This piece joins the marking head to the two arms that come forward past the column. Datum: the middle of the face that meets the head, y toward the column.

- The head's back plate lies flat on y 0. Four M8 bolts come through it at x ±58, z ±26 and reach 14.5 mm past that face; the plate gives them only 5.5 mm of clamped length. Two 6 mm dowels at x ±44, z 0 locate it.
- The arms are 14 mm thick and 80 high, centred on x ±71, with their ends at y 12. Each end has M6 threads at z ±26 and a 6 mm dowel hole at z 0.

The hammer pushes up with 67 N, up to 145 mm ahead of the datum face. The marking plane must stay level, so the joints may not creep. Workshop air, oily hands. Quantity: 300 a year.

Two flat joints back to back call for a plain plate: S235 bar, 156 x 12 x 80 mm, as wide and high as the arms' outsides. The hammer's moment is 67 N x 145 mm = 9.7 N m. Over bolts 52 mm apart that is 187 N for each pair, so the positions of the faces matter more than strength.

The M6 screws into the arms go in from the front. Their heads sit in counterbores 6.5 mm deep, below the face on which the back plate must lie flat.

The M8 threads run right through. Their first 3 mm are drilled to 9 mm, which gives each bolt 8.5 mm of free length to stretch and keep its preload, with 9 mm of thread left.

Four reamed holes, 5.97 mm, hold the dowels by a press fit: two for the head and two for the arms. The plate is milled, then powder coated with its joint faces masked.

The part in OpenSCAD (millimetres):

```openscad
// Collar front.

$fn = 96;
eps = 0.01;

SIDES = [-1, 1];
DRILL_POINT = 140;
DOWEL_D = 6;
DOWEL_FIT = 0.03;

CORNER_CLEAR = 6.6;        // M6
CORNER_COUNTERBORE = 11;
CORNER_SUNK = 6.5;
HEAD_BOLT_D = 8;           // M8
HEAD_BOLT_CLEAR = 9;

function grid(a, b) = [for (i = SIDES, j = SIDES) [i * a / 2, j * b / 2]];

COLUMN_W = 125;
COLLAR_H = 80;
COLLAR_GAP = 1.5;
COLLAR_SIDE_T = 14;
COLLAR_END_T = 12;
COLLAR_SIDE_X = COLUMN_W / 2 + COLLAR_GAP + COLLAR_SIDE_T / 2;
COLLAR_W = 2 * COLLAR_SIDE_X + COLLAR_SIDE_T;
CORNER_SCREWS = grid(2 * COLLAR_SIDE_X, 52);
CORNER_DOWELS = [for (s = SIDES) [s * COLLAR_SIDE_X, 0]];
HEAD_BOLTS = grid(116, 52);
HEAD_DOWELS = [for (s = SIDES) [s * 44, 0]];
HEAD_BOLT_RELIEF = 3;

// Places a cutter at points (x, z) of the front face, running in along +y.
module upright(points) {
    for (p = points)
        translate([p[0], 0, p[1]])
            rotate([-90, 0, 0])
                children();
}

// A through hole of diameter d; its mouth is a list of (radius, depth), from the face inwards.
module bore(d, depth, mouth) {
    rotate_extrude()
        polygon(concat(
            [[0, -eps], [mouth[0][0], -eps]],
            mouth,
            [[d / 2, depth + eps], [0, depth + eps]]
        ));
}

module clearance(d, depth, wide, sunk) {
    bore(d, depth, [[wide / 2, sunk], [d / 2, sunk]]);
}

// A thread's mouth is drilled to the clearance size so deep, which gives its screw more length to stretch.
module tapped(d, depth, wide, relief) {
    bore(d, depth, [
        [wide / 2, relief],
        [d / 2, relief + (wide - d) / 2 / tan(DRILL_POINT / 2)]
    ]);
}

module pressed(dowel, depth, fit = DOWEL_FIT) {
    r = (dowel - fit) / 2;
    countersink = dowel + 0.6;
    bore(2 * r, depth, [[countersink / 2, 0], [r, countersink / 2 - r]]);
}

difference() {
    translate([-COLLAR_W / 2, 0, -COLLAR_H / 2])
        cube([COLLAR_W, COLLAR_END_T, COLLAR_H]);

    upright(CORNER_SCREWS)
        clearance(CORNER_CLEAR, COLLAR_END_T, CORNER_COUNTERBORE, CORNER_SUNK);
    upright(HEAD_BOLTS)
        tapped(HEAD_BOLT_D, COLLAR_END_T, HEAD_BOLT_CLEAR, HEAD_BOLT_RELIEF);
    upright(concat(HEAD_DOWELS, CORNER_DOWELS))
        pressed(DOWEL_D, COLLAR_END_T);
}
```
